- Closes the roof opening of a robot's turret, between two cheeks 85 mm apart.
- Datum: the roof's ridge, on the mid-plane. Behind it the roof is level; ahead it falls at 35°.
- The opening is round in plan, 68 mm across, its centre 9 mm ahead of the ridge.
- M3 threads in the roof: 28 mm behind the ridge at ±17, and 58 mm down the slope at ±10.
- Two stop buffers stand on top, 54 mm down the slope at ±25. Each has a 20 mm steel foot and an M6 stud that screws into a rib of the roof below. In a crash each presses with 4.7 kN.
- A ledge rises 33 mm behind the ridge.
- The robot's arm swings between the cheeks. In a crash it dips to about 1 mm above the roof's rear corners, more than 12 mm behind the ridge and 36 mm from the mid-plane.
- Paint mist and solvent above, slight air pressure below.
- Make 300 a year.

One sheet must cover two slopes, so it is laser-cut in 2 mm 5052-H32, which bends well, and folded once by 35° over a 2 mm radius. A joint at the ridge would be one more place to leak.

The buffers press straight through into the ribs: 4700 N on 280 mm² is 17 N/mm² under each foot, little for this alloy. The sheet need not bridge anything there. Their studs pass 6.6 mm holes.

The lid is 80 mm wide, 2.5 mm clear of each cheek, and laps the opening by 6 mm at the sides. The rear leg is 32.5 mm long and stops just short of the ledge; the front leg is 64.5 mm. The rear corners are cut off obliquely, out of the arm's way, and still lap the opening by nearly 6 mm. Four M3 screws hold it in a bed of sealant. It is painted.

CAD program (CadQuery, mm):

```python
"""Turret lid. Bent over the ridge of the roof and bedded in sealant. The front buffers stand on it."""

import math
import cadquery as cq

CLEAR = {2: 2.4, 2.5: 2.9, 3: 3.4, 4: 4.5, 5: 5.5, 6: 6.6}

SHEET = 2
ROOF_SLOPE = 35
FRONT_BUFFERS = [(54, -25), (54, 25)]
LID, LID_BEND, LID_CORNER = (32.5, 64.5, 80), 2, (29.5, 20)  # rear leg, front leg, width; bend radius; what the rear corners lose in length and width
LID_CUTS = [[(-LID[0], side * LID[2] / 2), (LID_CORNER[0] - LID[0], side * LID[2] / 2), (-LID[0], side * (LID[2] / 2 - LID_CORNER[1]))] for side in (-1, 1)]
LID_HOLES = [(-28, -17), (-28, 17)], [(58, -10), (58, 10)]

slope = math.radians(ROOF_SLOPE)
lap = LID_BEND * math.tan(slope / 2)
rear_leg = cq.Workplane("XY")
front_leg = cq.Workplane(
    cq.Plane(
        origin=(0, 0, 0),
        xDir=(math.cos(slope), 0, -math.sin(slope)),
        normal=(math.sin(slope), 0, math.cos(slope)),
    )
)


def tilt(x, z):
    """A point of the front leg's profile, turned down to the slope of the roof."""
    return (
        x * math.cos(slope) + z * math.sin(slope),
        z * math.cos(slope) - x * math.sin(slope),
    )


lid = (
    cq.Workplane("XZ")
    .moveTo(-LID[0], 0)
    .lineTo(-lap, 0)
    .tangentArcPoint(tilt(lap, 0), relative=False)
    .lineTo(*tilt(LID[1], 0))
    .lineTo(*tilt(LID[1], SHEET))
    .lineTo(*tilt(lap, SHEET))
    .tangentArcPoint((-lap, SHEET), relative=False)
    .lineTo(-LID[0], SHEET)
    .close()
    .extrude(LID[2] / 2, both=True)
)

for corner in LID_CUTS:
    lid = lid.cut(cq.Workplane("XY").polyline(corner).close().extrude(SHEET))

for leg, spots, d in (
    (rear_leg, LID_HOLES[0], 3),
    (front_leg, LID_HOLES[1], 3),
    (front_leg, FRONT_BUFFERS, 6),
):
    lid = lid.copyWorkplane(leg).pushPoints(spots).circle(CLEAR[d] / 2).cutBlind(SHEET)

result = lid
```
